This link joins a robot's shoulder to its upper-arm twist. One shape must serve both arms, turned half round. Ten a year.

Origin on the lift axis (along y), arm hanging, z up, x outward.

**Shoulder:** a body 49 wide, sweeping 33 mm round the lift axis, sits between two aluminium plates. Each plate is 36 (along z) × 22 × 3, with its inner face at y = ±26.5 and four M3 threads on a 16 mm circle, in line with and square to z. One plate drives: 10 N m at stall. The link has to slide on along z.

**Twist, on the z axis:** two bearings on the spindle that the servo turns, 37 outside and 7 wide, lower faces at z = −133 and −114. A 47 mm square plate, 3.5 thick, its corners rounded to 16, holds them from below with four 2.2 mm thread-forming screws on a 44.4 mm circle, toward its corners. The next link's seam is at −138. A standard servo (case 40.4 × 20, ears 54.5 long) points down, ears' lower faces at −87.5, long end outward. It goes in from outside after the bearings.

**Cables:** self-adhesive tie mounts, 19 mm square, need a flat on the outside of each ear, about 21 above the axis, and one on the +y side at z = −80, which only the right arm uses.

Ten a year and a hollow, curved body make this a print, in PETG because a warm servo sits inside. It stands on its lower end, so the bearing bore prints upright. The bore is then machined to 36.95 mm for a light press, with a shoulder above the upper bearing.

The top is a fork. Each ear has a channel 22.1 mm wide and 3 mm deep for its plate, flared at the mouth so the arm slides on easily. The flanks carry the torque; the four screws only hold the plate in. Layers lie across the ears, so I check them there: 10 N m on one ear, 58 × 10.5 mm, gives roughly 6 × 10,000 / (10.5 × 58²) = 1.7 MPa.

The fork reaches 37 mm below the axis, 4 mm clear of the shoulder's sweep, and opens into a hollow with walls of about 3 mm round the servo. The servo's outer ear stands beyond the limb, so a lug with a sloping underside carries it. The pocket is open outward and tall enough to bring the servo in 15 mm high and lower it.

The flats on the ears fall short as drawn. They lie at y = ±36.4, but the ear rounds off below that from about 23 above the axis. A mount reaches from 12 to 31, so only its lower 11 mm or so stick, and its top edge stands about 1.6 mm off. The ears' rounding must drop from 5 to 1.4 mm, `("y", 1.4)` in the call of `barrel`: at 31 the ear is then 37 − 1.4 × 0.43 = 36.4 deep, and the flat reaches the mount's top edge.

The model, in CadQuery:

```python
"""Upper arm."""

import math
import cadquery as cq

CLEAR = {2: 2.3, 2.2: 2.6, 3: 3.4, 4: 4.5, 5: 5.5, 6: 6.6, 10: 11}  # clearance holes
PRESS = 0.05
PILOT = {1.7: 1.45, 2.2: 1.9, 3.5: 3}  # for thread-forming screws in the prints


class Servo:
    def __init__(self, length, width, ears, ear_t, pitch, row, up, down, axis):
        self.length, self.width, self.ears, self.ear_t = length, width, ears, ear_t
        self.pitch, self.row, self.up, self.down, self.axis = pitch, row, up, down, axis


STANDARD = Servo(40.4, 20, 54.5, 2.5, 49.5, 10, 10, 26.7, 10.1)
TWIST_PLAY = 0.5  # a twist servo has room to be centred by its spindle
HORN_FACE = 17
UPPER_SEAM = 138
BEARING = (25, 37, 7)
BEARING_AT, HORN_AT = (5, 24), 36
EARS_AT = HORN_AT + HORN_FACE
SHELF = EARS_AT - STANDARD.ear_t
SERVO_LIFT = 15  # a twist servo goes in this much higher, and is then lowered
SHOULDER_BORE = 33.4
RETAINER = 47
RETAINER_R = 16
RETAINER_CIRCLE = 44.4
FORK_GAP = 53
EAR_SEAT = 5.5
EAR_CIRCLE = 16
KEY_PLATE, KEY_PLATE_R, KEY_HOLE, KEY_PLAY, KEY_RAMP = (36, 22, 3), 3, 5.5, 0.1, 0.6  # on horn and idler; it slides into a channel in the fork's ear, and its flanks carry the torque
EAR_SCREWS_AT = FORK_GAP / 2 + KEY_PLATE[2] + EAR_SEAT
CROTCH = 37
UPPER_ARM = [(0, -35, 37.5, 37, 7), (-12, -33.5, 35.5, 37, 7), (-25, -29, 29.5, 37, 7), (-35, -30.5, 27.5, 36.5, 6.5), (-44, -33, 27.5, 35, 6),
             (-53, -33, 27.5, 31.5, 5), (-63, -32.5, 27.5, 29.5, 4.2), (-90, -31.5, 27.5, 28.5, 3.4), (-115, -29, 27.5, 28, 3), (-136.5, -27.5, 27.5, 27.5, 3)]
UPPER_EAR = 33.5
TIE_MOUNT = 19
TIE_MOUNT_H = 4.3
TIE_MOUNTS = {1: [(-6, 36.4, 21, 20)],
              -1: [(-2, 36.4, 21.5, 0), (5, 28.1, -80, 33)]}
X, Y, Z = cq.Vector(1, 0, 0), cq.Vector(0, 1, 0), cq.Vector(0, 0, 1)
XZ = cq.Location(cq.Plane.XZ())


def frame(origin, z, x):
    return cq.Location(cq.Plane(origin, x, z))


def slab(place, xs, ys, zs):
    """A block between limits."""
    corner = cq.Location((min(xs), min(ys), min(zs)))
    return cq.Workplane(cq.Plane(place * corner)).box(*(max(v) - min(v) for v in (xs, ys, zs)), centered=False)


def drum(place, d, z0, z1, points=((0, 0),)):
    """Round bosses or holes along z, at the points."""
    return cq.Workplane(cq.Plane(place)).workplane(offset=z0).pushPoints(list(points)).circle(d / 2).extrude(z1 - z0)


def lead_in(place, d, z, size=0.5):
    """The chamfer at the mouth of a bore that runs up from z."""
    return cq.Workplane(obj=cq.Solid.makeCone(d / 2 + size, d / 2, size).moved(place * cq.Location((0, 0, z))))


def on_circle(d, count=4, start=45):
    return [(d / 2 * math.cos(a := math.radians(start + 360 * k / count)), d / 2 * math.sin(a)) for k in range(count)]


def section(z, x0, x1, half, n):
    """A limb's outline at z. n: 2 an ellipse, 3 full, 7 nearly square."""
    fine = [cq.Vector((x0 + x1) / 2 + (x1 - x0) / 2 * math.copysign(abs(math.cos(t)) ** (2 / n), math.cos(t)), half * math.copysign(abs(math.sin(t)) ** (2 / n), math.sin(t)), z)
            for t in (k * math.pi / 400 for k in range(801))]
    run = [0]
    for a, b in zip(fine, fine[1:]):
        run.append(run[-1] + (b - a).Length)
    points, i = [], 0
    for k in range(32):
        s = run[-1] * k / 32
        while run[i + 1] <= s:
            i += 1
        points.append(fine[i] + (fine[i + 1] - fine[i]) * ((s - run[i]) / (run[i + 1] - run[i])))
    return cq.Wire.assembleEdges([cq.Edge.makeSpline(points, periodic=True, parameters=list(range(33)))])


def barrel(row, height, edge):
    """Rows that close a limb above (height > 0) or below row, round about the axis x or y that lies in it; edge is (axis, rounding)."""
    z, x0, x1, half, n = row
    rows = []
    for f in (0.97, 0.9, 0.8, 0.65, 0.5, 0.35, 0.22):
        back = edge[1] * (1 - f) ** 1.5
        sizes = (x0 * f, x1 * f, half - back) if edge[0] == "y" else (x0 + back, x1 - back, half * f)
        rows.append((z + height * (1 - f ** 2.2) ** (1 / 2.2), *sizes, n))
    return rows[::-1] if height > 0 else rows


def flowing(rows, count=24):
    """A smooth solid through rows, lofted through sections at even steps on curves that never overshoot them."""
    steps = [math.hypot(b[0] - a[0], max(abs(v - u) for u, v in zip(a[1:4], b[1:4]))) for a, b in zip(rows, rows[1:])]
    rates = [[(v - u) / h for u, v in zip(a, b)] for a, b, h in zip(rows, rows[1:], steps)]
    slopes = [rates[0], *([2 * p * q / (p + q) if p * q > 0 else 0 for p, q in zip(a, b)] for a, b in zip(rates, rates[1:])), rates[-1]]
    sections = []
    for i in range(count):
        s, k = i * sum(steps) / (count - 1), 0
        while k < len(steps) - 1 and s > steps[k]:
            s, k = s - steps[k], k + 1
        t, h = s / steps[k], steps[k]
        sections.append(section(*((1 + 2 * t) * (1 - t) ** 2 * a + t * (1 - t) ** 2 * h * p + t * t * (3 - 2 * t) * b + t * t * (t - 1) * h * q
                                  for a, b, p, q in zip(rows[k], rows[k + 1], slopes[k], slopes[k + 1]))))
    return cq.Workplane(obj=cq.Solid.makeLoft(sections))


UPPER_FORK = frame((0, 0, 0), -Y, -Z)
UPPER_TWIST = cq.Location((0, 0, -UPPER_SEAM))
TWIST_SERVO = frame((0, 0, EARS_AT), -Z, -X)


def ear_holes(servo):
    middle = servo.axis - servo.length / 2
    return [(middle + i * servo.pitch / 2, y) for i in (-1, 1) for y in (-servo.row / 2, servo.row / 2)]


def case_room(place, servo, z0, z1, ears=False, play=TWIST_PLAY):
    """The pocket for a servo's case, or for its case and ears, in the servo's frame."""
    half = (servo.ears if ears else servo.length) / 2 + play
    middle = servo.axis - servo.length / 2
    return slab(place, (middle - half, middle + half), (-servo.width / 2 - play, servo.width / 2 + play), (z0, z1))


def cut_twist_seat(body, place, headroom):
    """Bearing bore, retainer screws, servo pocket and ear shelf of a turning joint."""
    servo = place * TWIST_SERVO
    return (
        body.cut(drum(place, BEARING[1] - PRESS, 0, BEARING_AT[1] + BEARING[2]))
        .cut(lead_in(place, BEARING[1] - PRESS, BEARING_AT[0]))
        .cut(drum(place, SHOULDER_BORE, 0, EARS_AT - STANDARD.up - 0.5))
        .cut(drum(place, PILOT[2.2], 0, BEARING_AT[0] + 10, on_circle(RETAINER_CIRCLE)))
        .cut(case_room(servo, STANDARD, 0, STANDARD.up + 1))
        .cut(case_room(servo, STANDARD, -headroom, STANDARD.ear_t, ears=True))
        .cut(drum(servo, PILOT[3.5], 0, STANDARD.up + 0.5, ear_holes(STANDARD)))
    )


def ear_lug(place):
    """Carries the outer ear of a twist servo, which stands out of the limb."""
    tip, root = STANDARD.length / 2 - STANDARD.axis + STANDARD.ears / 2 + 2, BEARING[1] / 2 + 3
    return (
        cq.Workplane(cq.Plane(place * XZ))
        .polyline([(root, SHELF), (root, SHELF - 22), (tip, SHELF - 6.5), (tip, SHELF)])
        .close()
        .extrude(STANDARD.width / 2 + 3.5, both=True)
    )


def cut_ears(body, place):
    """Both ears of a fork, whose tips are toward -x: a flared channel takes a key plate up to its end, and four screws hold it there."""
    end, half, floor = KEY_PLATE[0] / 2, (KEY_PLATE[1] + KEY_PLAY) / 2, FORK_GAP / 2 + KEY_PLATE[2]
    r = KEY_PLATE_R - 1
    c = r * (1 - math.sqrt(0.5))
    for ear in (place, place * cq.Location((0, 0, 0), (1, 0, 0), 180)):
        channel = (
            cq.Workplane(cq.Plane(ear))
            .workplane(offset=floor)
            .moveTo(end, -half + r)
            .lineTo(end, half - r)
            .threePointArc((end - c, half - c), (end - r, half))
            .lineTo(-end, half)
            .lineTo(-2 * end, half + end)
            .lineTo(-2 * end, -half - end)
            .lineTo(-end, -half)
            .lineTo(end - r, -half)
            .threePointArc((end - c, -half + c), (end, -half + r))
            .close()
            .extrude(-2 * KEY_PLATE[2])
        )
        ramp = (
            cq.Workplane(cq.Plane(ear * XZ))
            .polyline([(-end, floor - 1), (-end, floor), (-2 * end, floor + KEY_RAMP), (-2 * end, floor - 1)])
            .close()
            .extrude(half, both=True)
        )
        screws = on_circle(EAR_CIRCLE, start=0)
        body = (
            body.cut(channel)
            .cut(ramp)
            .cut(drum(ear, KEY_HOLE, 0, FORK_GAP))
            .cut(drum(ear, CLEAR[3], EAR_SCREWS_AT - EAR_SEAT - 1, EAR_SCREWS_AT + 5, screws))
            .cut(drum(ear, 6, EAR_SCREWS_AT, EAR_SCREWS_AT + 5, screws))
        )
    return body


def tie_mount_at(side, x, depth, z, turn):
    """In its link; the right arm is turned half round."""
    return frame((x, -side * depth, z), -Y * side, X * side) * cq.Location((0, 0, 0), (0, 0, 1), turn)


arm = flowing(barrel(UPPER_ARM[0], UPPER_EAR, ("y", 5)) + UPPER_ARM, 34)
arm = arm.cut(slab(cq.Location(), (-50, 50), (-FORK_GAP / 2, FORK_GAP / 2), (-CROTCH, 50)))
room = [(1 - CROTCH, -27, 24.5, 25, 4), (-63, -29.5, 24.7, 26, 4), (SHELF - UPPER_SEAM, -28.5, 24.7, 25.7, 3.4)]
arm = arm.cut(flowing(room, 8))
arm = arm.union(ear_lug(UPPER_TWIST))
retainer = (
    cq.Workplane(cq.Plane(UPPER_TWIST))
    .rect(RETAINER + 0.6, RETAINER + 0.6)
    .extrude(BEARING_AT[0])
    .edges("|Z")
    .fillet(RETAINER_R)
)
arm = arm.cut(retainer)
arm = cut_twist_seat(arm, UPPER_TWIST, STANDARD.down + SERVO_LIFT + 0.5)
arm = cut_ears(arm, UPPER_FORK)
for side, mounts in TIE_MOUNTS.items():
    for at in mounts:
        mount = cq.Workplane(cq.Plane(tie_mount_at(side, *at)))
        arm = arm.cut(mount.box(TIE_MOUNT + 1, TIE_MOUNT + 1, TIE_MOUNT_H, centered=(True, True, False)))

result = arm
```
